Twelve coils are needle-wound round the teeth of a servo motor's stator, and at each end of the steel core something must keep the wire off the sharp edges and stop the turns from sliding inwards or outwards. From the shaft's axis the core has a 30 mm bore radius, teeth 7.5 mm wide, the first centred at 0°, and slots with a 3 mm mouth that widen from radius 31 to 32 and end at 44.25, lined with 0.5 mm film; the coils lie between radii 33 and 42.5 and build up to 5.8 mm. The core offers 2.5 mm holes at radius 44 at 0° and 180°, 2.5 mm studs stand 0.25 mm out of one end at the same radius from 30° in quarter turns, the housing is 98 mm inside, and 10,000 pieces a year are needed.

The piece repeats the core's slotted outline as a plate 3 mm thick, so the wire turns over plastic and the slot films can run through it. PBT with 30% glass, flame-rated, is stiff enough to take the winding pull.

Each tooth gets an upright lip at its inner end, 1.7 mm thick, and one rim runs round the outside. Both rise to 9 mm: the coil's thickest part reaches 3 + 5.8 = 8.8 mm. At 95 mm across, the rim stays 1.5 mm from the housing.

Two tapered pegs, 2 mm long, place it on the core until the winding holds it. Pockets of 3 mm, 0.5 mm deep, swallow the studs, and the same moulding serves the end that has none. Everything else rises from one flat face, so a plain two-plate mould parts there.

The model, in CadQuery:

```python
"""End insulator."""

from math import cos, radians, sin, tan
import cadquery as cq

INTERLOCK_R = 44
PEG_HOLE = 2.5
PEG_L = 2
STUD_POCKET = (3, 0.5)  # in the end insulator: diameter, depth
STATOR_BORE = 60
TEETH, TOOTH_W, SLOT_MOUTH, SLOT_TOP, SLOT_FLOOR = 12, 7.5, 3, 32, 44.25
LINER_T = 0.5
LINER_R = 0.5
INSULATOR_T = 3
INSULATOR_D = 95
INSULATOR_H = 9
SLOT_CORNER = 0.8


def polar(r, angle):
    return r * cos(radians(angle)), r * sin(radians(angle))


def circle_of(r, count, first=0):
    return [polar(r, first + k * 360 / count) for k in range(count)]


INTERLOCKS, PEGS = circle_of(INTERLOCK_R, 4, 30), circle_of(INTERLOCK_R, 2)
HALF_SLOT = 180 / TEETH


def slot_half_width(u):
    """Half the width of a slot at u from the axis, between its parallel-sided teeth."""
    return u * tan(radians(HALF_SLOT)) - TOOTH_W / 2 / cos(radians(HALF_SLOT))


def slot_sketch():
    half = [
        (STATOR_BORE / 2 - 1.5, SLOT_MOUTH / 2),
        (SLOT_TOP - 1, SLOT_MOUTH / 2),
        (SLOT_TOP, slot_half_width(SLOT_TOP)),
        (SLOT_FLOOR, slot_half_width(SLOT_FLOOR)),
    ]
    points = [(u, -v) for u, v in half] + half[::-1]
    sketch = cq.Sketch().polygon(points + points[:1])
    for u, radius in ((SLOT_TOP - 1, 0.3), (SLOT_TOP, SLOT_CORNER), (SLOT_FLOOR, LINER_R + LINER_T)):
        sketch = sketch.reset().vertices().filter(lambda v: abs(v.Center().x - u) < 0.01).fillet(radius)
    return sketch.reset()


def around(body, first=0):
    """One copy of the body for each tooth."""
    return cq.Workplane("XY").polarArray(0, first, 360, TEETH).eachpoint(body.val())


# plate and rim in one section, with the seam in a slot mouth
r = INSULATOR_D / 2
insulator = (
    cq.Workplane("XZ")
    .polyline(
        [
            (STATOR_BORE / 2, 0),
            (r, 0),
            (r, INSULATOR_T),
            (r - 0.15, INSULATOR_H),
            (r - 1.65, INSULATOR_H),
            (r - 1.8, INSULATOR_T),
            (STATOR_BORE / 2, INSULATOR_T),
        ]
    )
    .close()
    .revolve(360, (0, 0, 0), (0, 1, 0))
    .rotate((0, 0, 0), (0, 0, 1), HALF_SLOT)
)

slot = cq.Workplane("XY", origin=(0, 0, -1)).placeSketch(slot_sketch()).extrude(INSULATOR_T + 2)
insulator = insulator.cut(around(slot, HALF_SLOT))

# posts on the tooth tips, drafted by 1 degree
post_h = INSULATOR_H - INSULATOR_T
post_w = TOOTH_W - 0.4
draft = post_h * tan(radians(1))
post = (
    cq.Workplane("XY")
    .wedge(1.7, post_h, post_w, draft, draft, 1.7 - draft, post_w - draft)
    .rotate((0, 0, 0), (1, 0, 0), 90)
    .translate((SLOT_TOP - 0.5, 0, INSULATOR_T + post_h / 2))
)
insulator = insulator.union(around(post))

for x, y in PEGS:
    peg = cq.Solid.makeCone(PEG_HOLE / 2 - 0.2, PEG_HOLE / 2 - 0.05, PEG_L, cq.Vector(x, y, -PEG_L))
    insulator = insulator.union(cq.Workplane(obj=peg))

pockets = cq.Workplane("XY").pushPoints(INTERLOCKS).circle(STUD_POCKET[0] / 2).extrude(STUD_POCKET[1])
insulator = insulator.cut(pockets)

result = insulator
```
